In the tilt linkage of a glazing robot, two rocker plates swing together through about 100° on a fixed 16 mm bolt, and this part joins them and carries their bearings. The bolt spans two cheeks that are 80 mm apart inside. Measured from the middle between the cheeks, the rocker plates are 10 mm thick and centred 30 mm to each side. The bearings are flanged composite bushes, 16 × 18 × 17 mm, one pressed into each end, with flanges 1 mm thick and 24 mm across. The greatest force on the pivot is 32 kN, at slow speed and in the wet. Neighbouring moving parts leave a radius of 28 mm round the bolt. One goes into each of 120 machines a year.

Two bushes share 32 kN: 32,000 / (2 × 16 × 17) = 59 MPa, which a slow PTFE-lined bush can carry. Setting them at the far ends gives the rockers the widest stance against tipping.

The hub is turned from S355 bar, which welds well to the plates. It is 77 mm long; with both flanges that makes 79 mm between the cheeks and leaves 1 mm of end play. The outside is 36 mm, so 9 mm of wall surrounds the 18 mm bore, and both rocker plates slide over it and are welded on. Welding shrinks the bore, so it is reamed afterwards, straight through from end to end, and masked during zinc plating. Chamfers of 0.5 mm at both ends start the bushes.

The part in FreeCAD (millimetres):

```python
"""Rocker hub."""

import FreeCAD as App
import Part
from FreeCAD import Vector

ROCKER_HUB = (36, 77)


def bushed_hub(d, length, bore):
    end, seat = length / 2, bore / 2
    base = Vector(0, 0, -end)
    hub = Part.makeCylinder(d / 2, length, base).cut(Part.makeCylinder(seat, length, base))
    rims = [e for e in hub.Edges if isinstance(e.Curve, Part.Circle) and abs(e.Curve.Radius - seat) < 1e-6]
    return hub.makeChamfer(0.5, rims)


def make_rocker_hub():
    return bushed_hub(*ROCKER_HUB, 18)  # takes two bushes 16 x 18


result = make_rocker_hub()
Part.show(result)
```
